This screw raises a car jack. z = 0 is the rocking axis of the support it pulls on; +z runs toward the crank.

- End nut, M10 × 1, from z = −19.5 to 0.5, with a thin skirt on to −22.5. It is set to a float, then must be locked at any angle.
- Support: 10.5 mm bore, to z = 7.5.
- Loose sleeve, 10.2 mm bore, to z = 41.1; the screw pushes it toward the support.
- Stop ring swaged on from z = 93 to 105, its last 3 mm closed to 10 mm diameter.
- Main nut: Tr 12 × 2 left-hand, 10.2 mm minor bore, working between z = 105 and 208. The screw's inner end enters through it.
- Crank clevis at z = 222: 4 mm plate with a 10.0 × 12.2 mm slot, welded on.

Pull 14.8 kN, 13 N m of bending at the support and 18 N m at the main nut, 27 N m from the crank. It must survive 1.5 times the pull. Damp; 200,000 a year.

The inner end must pass a 10.2 mm bore, so everything below z = 41 stays at 10 mm or less. The neck is 9.35 mm, the pitch diameter of M10 × 1, so the tip's thread can be rolled straight onto it. A 45° shoulder up to 12 mm pushes the sleeve.

The tip carries 14.8 kN / 64.5 mm² = 229 MPa, plus 181 MPa of bending. At 1.5 times the load that is about 615 MPa, so the steel is C45, quenched and tempered to class 8.8, yielding at 640. That is done after the clevis is welded on, as a weld on hardened C45 would leave a brittle zone beside it. The main thread's 9.5 mm root, bent at the nut, reaches about 630 MPa.

A 3 mm slot, 4.5 mm deep, crosses the tip. The end nut's skirt can be staked into it wherever the nut stops. A 3 mm groove, 10 mm at its floor, holds the stop ring.

At the outer end two flats, 9.8 mm apart and 8 mm long, drive the clevis and leave 4 mm beyond its plate for the weld. Black zinc resists the damp.

The model, in CadQuery:

```python
"""Lead screw. Its slotted tip screws into the end nut, called collar below; two flats on its other end, at full size, drive it from the clevis."""

from math import cos, radians, tan
import cadquery as cq

SCREW_D, PITCH, ROOT_D, FLANK = 12, 2, 9.5, 15  # ISO 2902 Tr 12 x 2, left-hand, so that clockwise lifts; cut, as the shop's rolls form only V threads
THREAD_FROM, CLEVIS_AT = 42, 222
FLATS = 9.8
FLATS_L = 8
CENTRE_D = 4
TIP_D = 10
TIP_THREAD_L = 28
NECK_D = 9.35
SUPPORT_BACK = -1.5
BEARING_H = 12
COLLAR_T = 6
SKIRT_L = 3
STAKE_W = 3
STAKE_SLOT_L = 4.5
DRAW_HIGH = 120  # from the support's rocking axis to the main nut's, at the jack's full height
STOP_BORE = 10
STOP_GROOVE_L = 3
NUT_NOSE = 15
COLLAR_AT = SUPPORT_BACK - BEARING_H
TIP_END, SCREW_END = COLLAR_AT - COLLAR_T - SKIRT_L - 0.5, CLEVIS_AT + FLATS_L
STOP_AT = DRAW_HIGH - NUT_NOSE
ROOT_W = PITCH / 2 - (SCREW_D - PITCH / 2 - ROOT_D) * tan(radians(FLANK))


def groove(floor_d, floor_w, mouth_d, z, turns):
    """Turns of a left-hand trapezoidal groove, whose middle crosses +x at z."""
    mouth_w = floor_w + abs(mouth_d - floor_d) * tan(radians(FLANK))
    helix = cq.Wire.makeHelix(PITCH, PITCH, SCREW_D / 2, lefthand=True)
    turn = (
        cq.Workplane("XZ")
        .polyline([
            (floor_d / 2, floor_w / 2),
            (mouth_d / 2, mouth_w / 2),
            (mouth_d / 2, -mouth_w / 2),
            (floor_d / 2, -floor_w / 2),
        ])
        .close()
        .sweep(cq.Workplane(obj=helix), isFrenet=True)
        .val()
    )
    return cq.Workplane().newObject([turn.moved(cq.Location((0, 0, z + k * PITCH))) for k in range(turns)])


def screw_profile():
    """Half section of the screw before its groove is rolled and its long thread is cut."""
    r, neck, tip, run = SCREW_D / 2, NECK_D / 2, TIP_D / 2, TIP_END + TIP_THREAD_L
    return [
        (0, TIP_END),
        (tip - 1, TIP_END),
        (tip, TIP_END + 1),
        (tip, run),
        (neck, run),
        (neck, THREAD_FROM - r + neck),
        (r, THREAD_FROM),
        (r, SCREW_END),
        (CENTRE_D / 2, SCREW_END),
        (0, SCREW_END - CENTRE_D * cos(radians(30))),
    ]


screw = cq.Workplane("XZ").polyline(screw_profile()).close().revolve(360, (0, 0, 0), (0, 1, 0))

stop_groove = (
    cq.Workplane("XY", origin=(0, 0, STOP_AT - STOP_GROOVE_L))
    .circle((SCREW_D + 1) / 2)
    .circle(STOP_BORE / 2)
    .extrude(STOP_GROOVE_L)
)
flats = (
    cq.Workplane("XY", origin=(0, 0, CLEVIS_AT))
    .pushPoints([(-(FLATS + SCREW_D) / 2, 0), ((FLATS + SCREW_D) / 2, 0)])
    .box(SCREW_D, SCREW_D, FLATS_L, centered=(True, True, False))
)
stake_slot = cq.Workplane("XY", origin=(0, 0, TIP_END)).box(
    SCREW_D, STAKE_W, STAKE_SLOT_L, centered=(True, True, False)
)
thread = groove(ROOT_D, ROOT_W, SCREW_D + 0.4, THREAD_FROM - 2 * PITCH, (SCREW_END - THREAD_FROM) // PITCH + 3)

result = screw.cut(stop_groove).cut(flats).cut(stake_slot).cut(thread)
```
